- Lets people watch a book scanner at work through its side, and keeps hands out. Two per machine, 120 a year.
- It covers an opening in a 1 mm steel sheet. From the opening's lower rear corner, forward/up in mm, the corners are 0/0, 505/0, 208/425 and 0/425, each rounded at 20 mm.
- An outer panel with the same opening stands 19 mm outside the sheet. A rim 1.5 mm thick runs round that opening on its inner side and ends 5 mm from the steel sheet.
- Nearest screw heads: 20 mm below the lower edge.
- A hand may push from outside with 80 N.
- Light from inside must pass without tint.

The pane goes on the outside of the steel sheet, so a push from outside presses it onto its seat instead of tearing it off. It overlaps the opening by 8 mm all round, enough for a strip of glazing tape and still clear of the screw heads below.

Clear acrylic, 4 mm thick, fills the space up to the outer panel's rim except for 1 mm. That gap takes up tape and tolerances, and the rim keeps the pane from coming away if the tape ever lets go. The rim also hides the pane's edge.

It is laser cut from flat sheet, with no holes from which a crack could start. The corners keep the same centres as the opening's, so their radius becomes 28 mm and the overlap stays even.

CAD program (build123d, mm):

```python
"""Window pane. x is its thickness, y runs to the rear and z up; the brief's corner 0/0 lies at y = 280, z = 304."""

from build123d import *

WINDOW = [(-225, 304, 20), (280, 304, 20), (280, 729, 20), (72, 729, 20)]
PANE_T, PANE_LAP = 4, 8


def outline(corners):
    """A polygon; a third number at a corner is its radius."""
    face = Face(Wire.make_polygon([c[:2] for c in corners]))
    for c in corners:
        if len(c) > 2 and c[2]:
            face = face.fillet_2d(c[2], [face.vertices().sort_by_distance(c[:2])[0]])
    return face


with BuildPart() as pane:
    with BuildSketch(Plane.YZ):
        add(outline(WINDOW))
        offset(amount=PANE_LAP)
    extrude(amount=PANE_T)

result = pane.part
```
